The cast stand of a wafer microscope needs a skin on its operator's side. It should cover the head down to the objective turret and leave the objectives in view. Datum: x to the rear from the optical axis, z up from the wafer; the stand's side face is 128.5 mm from the axis.

- Side face: x −200 to 330 up to z 299.5; behind that to x 566, up to a ledge at z 161.
- Objective shoulders at z 46; the turret is tilted and rises 15° to the rear.
- Keep open: a hatch at x −140 to 5, z 107 to 148, and an M48 port at x 484, z 96.
- M4 screws pass through for the hatch (x −128 and −10, z 155) and a connector box (x 548, z 30 and 136).
- A rear cover stands on the ledge, 80 mm from the axis; the ledge between must be covered.
- A separate cover below ends at z 10.
- A cap closes the head's top and front, from x −240; its sides stand 150 mm from the axis and reach down to z 242.
- A fixed hood's edge passes 5.5 mm outside the side face; the microscope floats by 0.5.
- Wiped with isopropanol; 25 a year.

This is a large skin with many openings and no load, wanted 25 times a year. Laser-cut and folded 304 sheet needs no tool, and brushed stainless stands the isopropanol without paint.

At 1.5 mm thick it lies flat on the stand and leaves 4 mm to the hood, so the floating microscope can't touch it. The sheet is 804 long and 284 high.

The lower edge runs at z 46, level with the objectives' shoulders, then climbs to z 81 nearly parallel to the tilted turret. Behind x 350 it drops to z 10 and meets the cover below.

At the back the sheet is folded inward over the stand's ledge. This strip, 239 long, ends 1 mm short of the rear cover and stiffens the edge. A 2 mm slot parts it from the taller front portion, so that it can be bent.

Four M6 button screws hold the cover. The port's hole is 49 mm, 1 more than the thread that passes through it.

Every opening in the sheet serves a screw, the hatch or the port. Any other hole would only catch dirt and isopropanol.

The part in FreeCAD (millimetres):

```python
"""Near side cover. Here z is taken from the floor, and the wafer lies at 956; the operator's side is toward -y."""

import math
import FreeCAD as App
import Part
from FreeCAD import Vector

X, Y = Vector(1, 0, 0), Vector(0, 1, 0)
SKIN = 1.5  # stainless panels
CLEARANCE = {3: 3.4, 4: 4.5, 5: 5.5, 6: 6.6, 8: 9, 10: 11}
STAND_HALF = 128.5
STAND_REAR = 566
STAND_LEDGE = 1117
COVER_EDGE = [(-228, 1002), (-23, 1002), (101, 1037), (350, 1037)]
REAR_COVER_X, REAR_COVER_HALF = (343, 580), 80
SIDE_PORT_THREAD = (48, 1.5)
HATCH_OPENING = ((-140, 5), (1063, 1104), 8)
COVER_FOOT = 966

COVER_Y = -STAND_HALF - SKIN
PORT_RING = (484, 1052)
# screw positions: x and z
SIDE_COVER_SCREWS = [(-47, 1183), (157, 1074), (364, 1071), (427, 1065)]
HATCH_SCREWS = [(-128, 1111), (-10, 1111)]
LINK_BOX_SCREWS = [(548, 986), (548, 1092)]


def rods(d, points):
    """Cylinders through the sheet, at points (x, z)."""
    return [Part.makeCylinder(d / 2, SKIN + 2, Vector(x, COVER_Y - 1, z), Y) for x, z in points]


def folded(line, span, t=SKIN):
    """Sheet that follows a line (y, z) of three points, outward and then down, with an inside radius of one thickness at the bend."""
    (back, top), (front, _), (_, foot) = line
    y, z = front + 2 * t, top - 2 * t  # centre of the bend
    c = math.sqrt(0.5)

    def at(v, w):
        return Vector(span[0], v, w)

    edges = [
        Part.LineSegment(at(back, top), at(y, top)),
        Part.Arc(at(y, top), at(y - 2 * t * c, z + 2 * t * c), at(front, z)),
        Part.LineSegment(at(front, z), at(front, foot)),
        Part.LineSegment(at(front, foot), at(front + t, foot)),
        Part.LineSegment(at(front + t, foot), at(front + t, z)),
        Part.Arc(at(front + t, z), at(y - t * c, z + t * c), at(y, top - t)),
        Part.LineSegment(at(y, top - t), at(back, top - t)),
        Part.LineSegment(at(back, top - t), at(back, top)),
    ]
    wire = Part.Wire([e.toShape() for e in edges])
    return Part.Face(wire).extrude(X * (span[1] - span[0]))


def side_cover():
    """The near side's sheet: low beside the turret, raised over the stage, with a ledge behind the head."""
    ledge = (REAR_COVER_X[0] - 6, STAND_REAR + 10)
    edge = [*COVER_EDGE, (COVER_EDGE[-1][0], COVER_FOOT), (ledge[1], COVER_FOOT), (ledge[1], STAND_LEDGE - 4)]
    edge += [(ledge[0] - 2, STAND_LEDGE - 4), (ledge[0] - 2, 1250), (COVER_EDGE[0][0], 1250)]
    wire = Part.makePolygon([Vector(x, COVER_Y, z) for x, z in edge + edge[:1]])
    sheet = Part.Face(wire).extrude(Y * SKIN)
    fold = folded([(-REAR_COVER_HALF - 1, STAND_LEDGE + 3), (COVER_Y, STAND_LEDGE + 3), (COVER_Y, STAND_LEDGE - 10)], ledge)
    return sheet.fuse(fold).removeSplitter()


def hatch_opening():
    (x0, x1), (z0, z1), r = HATCH_OPENING
    box = Part.makeBox(x1 - x0, SKIN + 2, z1 - z0, Vector(x0, COVER_Y - 1, z0))
    return box.makeFillet(r, [e for e in box.Edges if e.BoundBox.YLength > 1])


cuts = rods(CLEARANCE[6], SIDE_COVER_SCREWS)
cuts.append(hatch_opening())
cuts += rods(SIDE_PORT_THREAD[0] + 1, [PORT_RING])
cuts += rods(CLEARANCE[4], HATCH_SCREWS + LINK_BOX_SCREWS)

result = side_cover().cut(Part.makeCompound(cuts))
Part.show(result)
```
